Side plate of a welded beam that rocks ±1.2° under a 20 t cart and carries a steered wheel fork at each end. Two such plates stand 440 mm apart. y is from the pivot's axis, z from the floor, with the beam level.

- Pivot shaft: 100 mm at y = 0, z = 200.
- Forks hang at y = ±660, 63 kN each, shared by both plates. They hang from head plates at z 480 to 505, y 460 to 795, welded between the side plates.
- A fork's wheels, 400 mm in diameter and 270 mm wide over both, axle at z = 200, swing ±90° about y = 660.
- Above the middle: a fixed pad, underside z = 345, out to y = ±430. This plate must stop against its edge at full rock.
- The frame's beams rise above the pad, also out to y = ±430.
- Deck underside over the heads: z = 528.
- Keep 50 mm off the floor at full rock. 120 a year.

The plate has to pass under the frame in the middle and rise beside it to the heads, so it is a cranked shape, plasma cut in one piece from 40 mm S355. No weld then lies in the crank.

The middle runs from z = 80 to 336. Its top edge meets the pad's edge at about 1.2° and so forms the stop. At full rock its underside still clears the floor by over 70 mm, and its outer end stays 6.5 mm below the deck.

The neck is the tight place, between the frame and the swinging wheels. A 40 mm radius starts just outside the pad, at y = 435, and leaves about 118 mm of depth. Half a fork's load, 31 kN at 152 mm, gives 51 MPa there, or 56 with the direct pull. At the pivot, 31 kN x 660 mm gives about 50 MPa beside the hole.

The 101 mm hole leaves 1 mm for setting the shaft before welding.

CAD program (build123d, mm):

```python
"""Rocker web, drawn flat: x here is the beam's y, from the pivot's axis, and y here is its z, from the floor. The thickness lies half on each side of z = 0."""

from build123d import *

WHEEL_FACE = 790
WHEEL_D = 400
WHEEL_W = 260
WHEEL_Y = WHEEL_FACE - WHEEL_W / 2
AXLE_Z = WHEEL_D / 2
CROWN_Z = WHEEL_D + 6
CROWN_T = 20
RING_H = 58
RING_SEAT = 2
RING_Z = CROWN_Z + CROWN_T - RING_SEAT
HEAD_Z, HEAD_YS, HEAD_T = RING_Z + RING_H - RING_SEAT, (-200, 135), 25  # inboard and outboard of the swivel
ROCKER_T = 40
ROCKER_Z = 80
ROCKER_TOP = 336
ROCKER_TIP_Z = 405
ROCKER_KNEE, ROCKER_HAUNCH, ROCKER_NECK, NECK_R = 370, (630, 350), 480, 40
PIVOT_D = 100


def outline(corners, plane=Plane.XY):
    """A polygon; a corner (x, y, r) is rounded."""
    with BuildSketch(plane) as sketch:
        Polygon(*[c[:2] for c in corners], align=None)
        for x, y, *radius in corners:
            if radius:
                fillet(sketch.vertices().sort_by_distance((x, y, 0))[0], radius[0])
    return sketch.sketch


def both_sides(half):
    """The corners of a right half, followed by their mirror image."""
    return [*half, *((-x, *rest) for x, *rest in reversed(half))]


def through(places, d):
    with Locations(*places):
        Hole(d / 2)


(heel, tip), top = (WHEEL_Y + y for y in HEAD_YS), HEAD_Z + HEAD_T
with BuildPart() as plate:
    extrude(outline(both_sides([(ROCKER_KNEE, ROCKER_Z, 60), (*ROCKER_HAUNCH, 120), (tip, ROCKER_TIP_Z, 20), (tip, top), (heel, top), (ROCKER_NECK, ROCKER_TOP, NECK_R)])), ROCKER_T / 2, both=True)
    through([(0, AXLE_Z)], PIVOT_D + 1)

result = plate.part
```
